On the right flank of a driverless sweeper, a housing holds a small camera that watches the floor beside the machine. The housing stands in a recess of the flank, 2 to 6 mm deep, which leaves about 2 mm round its foot and more in front of the camera. Coordinates lie in the recess's flat floor, x toward the tail and y up.

- Two 4.8 mm tapping screws come through the flank from inside at (10,30) and (48,−15).
- The camera's lead arrives at about (27,4).
- The camera is 56 × 10 mm and 9 deep, and is bonded in. A dark pane of 64 × 14 × 1 mm is bonded outside.
- It looks forward and 42° down along the flank, and 32° outward from it.
- The housing may stand out 45 mm at most, since racking passes close by.
- No screws may show. Colour matches the covers; 2,000 a year.

The view direction fixes the main face. The front wall runs obliquely across the housing and leans back 32°, so it stands square to the camera's line of sight. The rest is a four-sided shell behind it, about 115 × 92 mm at the foot. Its lid slopes from roughly 35 mm height at the top edge to 17 at the bottom, within the 45 allowed.

It is injection moulded in coloured ABS with 3 mm walls, open toward the flank. The side walls have 3° of draft. The 50 × 8 mm camera opening is cut square to the leaning wall, along the line of sight. A cut in the direction of pull would blind the camera: on its way through the 3 mm wall it would drop by 3 / tan 32° = 4.8 mm, so only 3.2 of the 8 mm would stay open along the line of sight, all of it below the middle of a camera centred behind the pane. The mould still needs no slide: as 8 mm is more than the drop of 4.8, the core shapes the upper edge and the cavity the lower one. They meet inside the opening on a slant from its lower inner to its upper outer edge, 11° off the pull. The pane covers it with 7 mm to spare at the ends and 3 along the sides.

Two bosses, 9.6 mm across with 3.8 mm pilot holes, rise inside the shell and take the screws from behind, out of sight.

The part in CadQuery (millimetres):

```python
"""Right pod. It is drawn with x toward the tail, and mirrored in the last step: in the result x points toward the nose, y up and z out of the flank."""

import math
import cadquery as cq

POD_HEIGHT = 26
POD_SLANT = 11
POD_WALL = 3
POD_EYE_LEAN, POD_EYE_DROP = 32, 14
POD = [(-58, 46), (25, 46), (72, -22), (27, -48)]
POD_BOSSES = [(10, 30), (48, -15)]
BOSS = (9.6, 3.8)


def tan(degrees):
    return math.tan(math.radians(degrees))


def sin(degrees):
    return math.sin(math.radians(degrees))


def cos(degrees):
    return math.cos(math.radians(degrees))


def pod_face():
    """The pod's front wall, which leans back for the camera."""
    a, b = cq.Vector(*POD[0]), cq.Vector(*POD[3])
    way = (b - a).normalized()
    normal = cq.Vector(way.y, -way.x) * cos(POD_EYE_LEAN) + cq.Vector(0, 0, sin(POD_EYE_LEAN))
    return cq.Plane((a + b) * 0.5 + way * POD_EYE_DROP + normal.cross(way) * 14, way, normal)


def pod_form(t):
    """The pod's body, moved inward by t; its walls draft by 3 degrees and its corners are round."""
    lid = cq.Plane((0, 0, POD_HEIGHT), (1, 0, 0), (0, -sin(POD_SLANT), cos(POD_SLANT)))
    bottom, top = (-1 if t else 0), 45
    r = 9 - 2.4 - t
    core = cq.Wire.makePolygon([cq.Vector(*p) for p in POD], close=True).offset2D(-9)[0]
    sections = [
        core.offset2D(r + (top - z) * tan(3))[0].moved(cq.Location(cq.Vector(0, 0, z)))
        for z in (bottom, top)
    ]
    form = cq.Workplane(obj=cq.Solid.makeLoft(sections, True))
    for plane in (lid, pod_face()):
        form = form.cut(cq.Workplane(plane).workplane(offset=-t).rect(400, 400).extrude(100))
    return form.faces(">Z").edges().fillet(4 - t)


def boss(height, draft=0.55):
    """A screw boss with its pilot hole, standing on its seat."""
    (d, pilot), taper = BOSS, height * tan(draft)
    tube = [(pilot / 2, 0), (d / 2, 0), (d / 2 + taper, height), (pilot / 2 - taper, height)]
    return cq.Workplane("XZ").polyline(tube).close().revolve(360, (0, 0, 0), (0, 1, 0))


def make_left_pod():
    pod = pod_form(0).cut(pod_form(POD_WALL))
    # the bosses end in the middle of the wall
    skin = pod_form(POD_WALL / 2)
    for x, y in POD_BOSSES:
        pod = pod.union(boss(45).translate((x, y, 0)).intersect(skin))
    # the camera's opening, square to the wall; core and cavity meet inside it
    opening = cq.Workplane(pod_face()).workplane(offset=-POD_WALL - 1).rect(50, 8).extrude(POD_WALL + 2)
    return pod.cut(opening)


result = make_left_pod().mirror("YZ")
```
